Please design the block that holds a rubber buffer at the end of a travel axis. The same block serves the floor track and the crossbeam of a welding portal, eight per station, 400 a year.

Datum: the seat that it stands on, and the face that the buffer sits against.
- Buffer: 80 across, 40 long, with an M12 stud 30 long.
- The moving plate's edge hits it. The edge lies 50 to 76 above the seat on the track, and 59 to 84 on the beam.
- Threads in both seats: four M12, at 20 and 80 behind the buffer's face, 28 to each side of the middle. The beam offers only 15 of thread.

Count on 10 kN along the buffer's axis, from impact and a drive that still pushes. The hall has welding spatter and grinding dust.

One height has to suit two plates. With the buffer's axis at 62, its 80 mm face spans 22 to 102 and covers both edges fully. The block is therefore 80 wide and 102 high, so that it backs the whole buffer.

The push tries to tip it: 10 kN × 62 mm = 620 N m. At 100 long it tips about its rear edge, 80 behind the front screws. Those two alone would each see 620 / 0.08 / 2 = 3.9 kN, which is little for M12.

A solid piece of S235 bar, sawn to length, needs no welding and only drilling, counterboring and tapping. The M12 × 110 screws pass right through. Their heads bear 7 below the top, which leaves exactly 15 mm in the thread. The buffer's hole is tapped 34 deep for its 30 mm stud, and runs between the front screws with 15 mm of steel on each side. Paint finishes it.

The model, in build123d:

```python
"""Stop block."""

import math
from typing import NamedTuple
from build123d import *

GASKET = 2
X, Y, Z = Vector(1, 0, 0), Vector(0, 1, 0), Vector(0, 0, 1)
PITCH = {3: 0.5, 4: 0.7, 5: 0.8, 6: 1, 8: 1.25, 10: 1.5, 12: 1.75, 16: 2}
TAP_DRILL = {3: 2.5, 4: 3.3, 5: 4.2, 6: 5, 8: 6.8, 10: 8.5, 12: 10.2, 16: 14}
CLEARANCE = {3: 3.4, 4: 4.5, 5: 5.5, 6: 6.6, 8: 9, 10: 11, 12: 13.5, 16: 18}
COUNTERBORE = {3: 6.5, 4: 8, 5: 10, 6: 11, 8: 15, 10: 18, 12: 20, 16: 30}
HARD_WASHERS = {10: (10.5, 20, 2), 12: (13, 24, 2.5)}  # ISO 7089, 300 HV


class Cut(NamedTuple):
    """Round features of one size. kind: drill, sink (flat bottom), tap, ream, bore, seat (H7) or face."""
    kind: str
    spots: list  # the middle of each mouth
    out: Vector  # the way that the mouths look
    d: float
    depth: float
    free: float = 0  # the diameter that is open before
    lead: float = 0  # lead-in chamfer
    pilot: float = 0  # a tapped hole is drilled so much deeper
    fine: float = 0  # the pitch of a fine thread

    @property
    def pitch(self):
        return self.fine or PITCH[self.d]

    @property
    def tap_drill(self):
        return self.d - self.fine if self.fine else TAP_DRILL[self.d]


class Pocket(NamedTuple):
    """A milled outline. kind: pocket, window, or face where the cutter runs off the edges."""
    kind: str
    plane: Plane
    outline: list
    depth: float

    @property
    def out(self):
        return self.plane.z_dir


class Screws(NamedTuple):
    """A set of socket cap screws: their heads bear on spots and look along out; they clamp grip."""
    size: int
    length: int
    spots: list
    out: Vector
    grip: float

    def under(self, depth):
        return [Vector(p) - self.out * depth for p in self.spots]

    def holes(self, sink=0):
        """The clamped piece's holes, with counterbores if sink is given."""
        sunk = [Cut("sink", self.under(-sink), self.out, COUNTERBORE[self.size], sink)] if sink else []
        return sunk + [Cut("drill", self.under(0), self.out, CLEARANCE[self.size], self.grip + 0.5)]

    def washer_seats(self, sink):
        """The clamped piece's holes, counterbored for a hardened washer under each head."""
        _, outside, thick = HARD_WASHERS[self.size]
        return [Cut("sink", self.under(-sink), self.out, outside + 1, sink + thick), Cut("drill", self.under(thick), self.out, CLEARANCE[self.size], self.grip - thick + 0.5)]

    def taps(self, through=0):
        """The other piece's tapped holes: blind, or through a wall of that thickness."""
        pitch = PITCH[self.size]
        depth = through or math.ceil(self.length - self.grip + 2 * pitch)
        return [Cut("tap", self.under(self.grip), self.out, self.size, depth, pilot=0 if through else math.ceil(2.5 * pitch))]

    def over_gasket(self):
        return self._replace(grip=self.grip + GASKET)

    def moved(self, place):
        return self._replace(spots=[point(place, p) for p in self.spots], out=way(place, self.out))


def point(place, p):
    return (place * Pos(Vector(p))).position


def way(place, v):
    return point(place, v) - place.position


def facing(at, out):
    """A place whose z looks along out."""
    return Plane(Vector(at), x_dir=Y if abs(out.X) > 0.9 else (X - out * out.X), z_dir=out).location


def tangents(circles, grow=0):
    """Round circles (x, y, r; anticlockwise, r < 0 where it is hollow): each arc's start, middle, end and radius."""
    normals = [math.atan2(y1 - y0, x1 - x0) - math.acos((r0 - r1) / math.hypot(x1 - x0, y1 - y0))
               for (x0, y0, r0), (x1, y1, r1) in zip(circles, circles[1:] + circles[:1])]
    arcs = []
    for (x, y, r), a, b in zip(circles, normals[-1:] + normals, normals):
        sweep = (b - a) % math.tau if r > 0 else -((a - b) % math.tau)
        arcs.append((*[(x + (r + grow) * math.cos(t), y + (r + grow) * math.sin(t)) for t in (a, a + sweep / 2, b)], r + grow))
    return arcs


def band(circles, grow=0):
    """The face inside a band that is laid round circles."""
    arcs = tangents(circles, grow)
    edges = [e for arc, after in zip(arcs, arcs[1:] + arcs[:1]) for e in (Edge.make_three_point_arc(*arc[:3]), Edge.make_line(arc[2], after[0]))]
    return Face(Wire(edges))


def turned(profile, place=Location()):
    """A solid of revolution about z from (radius, z) or (radius, z, corner radius)."""
    face = Face(Wire.make_polygon([(p[0], 0, p[1]) for p in profile]))
    for r, z, corner in (p for p in profile if len(p) == 3):
        face = face.fillet_2d(corner, [face.vertices().sort_by_distance((r, 0, z))[0]])
    return Solid.revolve(face, 360, Axis.Z).moved(place)


def cutters(cuts):
    """The room that machined features take."""
    solids = []
    for c in cuts:
        if isinstance(c, Pocket):
            solids.append(Solid.extrude(c.plane * band(c.outline), c.plane.z_dir * -c.depth))
            continue
        r = c.d / 2
        mouth = [(r + c.lead + 0.2, 0.2), (r, -c.lead)] if c.lead else [(r, 0)]
        floor = [(c.tap_drill / 2, -c.depth), (c.tap_drill / 2, -c.depth - c.pilot)] if c.pilot else []
        tool = turned([(0, mouth[0][1]), *mouth, (r, -c.depth), *floor, (0, -c.depth - c.pilot)])
        solids += [tool.moved(facing(p, c.out)) for p in c.spots]
    return solids


STOP_BLOCK, BUFFER, BUFFER_Z = (100, 80, 102), (80, 40, 12, 30), 62  # length, width, height; diameter, length, thread, stud
STOP_SCREWS = Screws(12, 110, [(x, y, STOP_BLOCK[2] - 7) for x in (20, 80) for y in (-28, 28)], Z, STOP_BLOCK[2] - 7)
BUFFER_AT = facing((0, 0, BUFFER_Z), -X)
STOP_CUTS = [*STOP_SCREWS.holes(sink=7), Cut("tap", [BUFFER_AT.position], -X, BUFFER[2], BUFFER[3] + 4, pilot=5)]

with BuildPart() as block:
    Box(*STOP_BLOCK, align=(Align.MIN, Align.CENTER, Align.MIN))
    add(cutters(STOP_CUTS), mode=Mode.SUBTRACT)

result = block.part
```
